Two folding propeller blades hinge between a lower yoke and an upper plate. This part keeps those two apart and ends the blades' swing.

Datum: the rotor's axis on the yoke's floor, x toward the blades.
- The upper plate's underside is 21.7 mm up.
- The yoke's posts leave 50 mm free along x.
- Blade pivots: x = ±42. The blade roots are 26 mm wide, rounded about the pivot, and lie 11.5 to 20.5 mm up.
- Each blade must swing at least 100 degrees either way from straight, and stop before 115.
- Four M4 screws pass through on a 31 mm circle, at 45 degrees to x.
- The shaft's 12 mm end stands 2.5 above the floor. A 3 mm dowel at x = 15.5 stands 3 above it.
- It spins at up to 3,700 rpm, outdoors.
- 1,200 a year.

It is a spacer, so its height of 21.7 mm matters most; plan size and corners then set the blades' stop.

The block is 48 mm long, which leaves 1 mm to each post. At 34 mm wide with 3 mm corners, a blade's flank meets the corner after 107 degrees, inside the wanted range. While the blade is straight its rounded root clears the end face by 5 mm.

Milling from 7075 suits a small block whose two faces must be parallel. The metal is hard enough for blades knocking on its corners.

Four 4.5 mm holes pass the screws. Underneath, a 12.1 mm recess and a 3.1 mm hole, both 3.5 deep, clear the shaft's end and take the dowel, so the block can't be fitted crosswise. A slot 34 by 8 mm runs through from side to side and removes about a quarter of the weight. It ends 7 mm short of the ends, so the corners that stop the blades stay solid. Tumbling takes off the burrs, but bare 7075 pits outdoors, most of all in damp joints round steel screws. So the block is then clear anodised, 15 µm thick as is usual outdoors, and sealed, which adds only about 0.015 mm to its height.

The model, in FreeCAD:

```python
"""Hub block. Aluminium 7075, tumbled, then clear anodised 15 µm and sealed."""

import math

import FreeCAD as App
import Part
from FreeCAD import Vector

CLEAR = {3: 3.4, 4: 4.5, 5: 5.5, 6: 6.6}  # clearance holes
PILOT_D = 12
HUB_PCD = 31  # four M4
CLOCK_HOLE = 3.1
BLOCK_SEAT = 3.5
BLOCK, BLOCK_R, BLOCK_WINDOW, WINDOW_Z = (48, 34, 21.7), 3, (34, 8), 9
CLOCK_AT = (HUB_PCD / 2, 0)

length, width, height = BLOCK
block = Part.makeBox(length, width, height, Vector(-length / 2, -width / 2, 0))
corners = [e for e in block.Edges if e.BoundBox.ZLength > height / 2]
block = block.makeFillet(BLOCK_R, corners)

for angle in (45, 135, 225, 315):
    a = math.radians(angle)
    at = Vector(HUB_PCD / 2 * math.cos(a), HUB_PCD / 2 * math.sin(a), 0)
    block = block.cut(Part.makeCylinder(CLEAR[4] / 2, height, at))

# window, a slot right through along y
r = BLOCK_WINDOW[1] / 2
x = BLOCK_WINDOW[0] / 2 - r
y = -width
low, high = WINDOW_Z - r, WINDOW_Z + r
window = Part.Wire([
    Part.LineSegment(Vector(-x, y, low), Vector(x, y, low)).toShape(),
    Part.Arc(Vector(x, y, low), Vector(x + r, y, WINDOW_Z), Vector(x, y, high)).toShape(),
    Part.LineSegment(Vector(x, y, high), Vector(-x, y, high)).toShape(),
    Part.Arc(Vector(-x, y, high), Vector(-x - r, y, WINDOW_Z), Vector(-x, y, low)).toShape(),
])
block = block.cut(Part.Face(window).extrude(Vector(0, 2 * width, 0)))

block = block.cut(Part.makeCylinder(PILOT_D / 2 + 0.05, BLOCK_SEAT))
block = block.cut(Part.makeCylinder(CLOCK_HOLE / 2, BLOCK_SEAT, Vector(*CLOCK_AT, 0)))

result = block
Part.show(result)
```
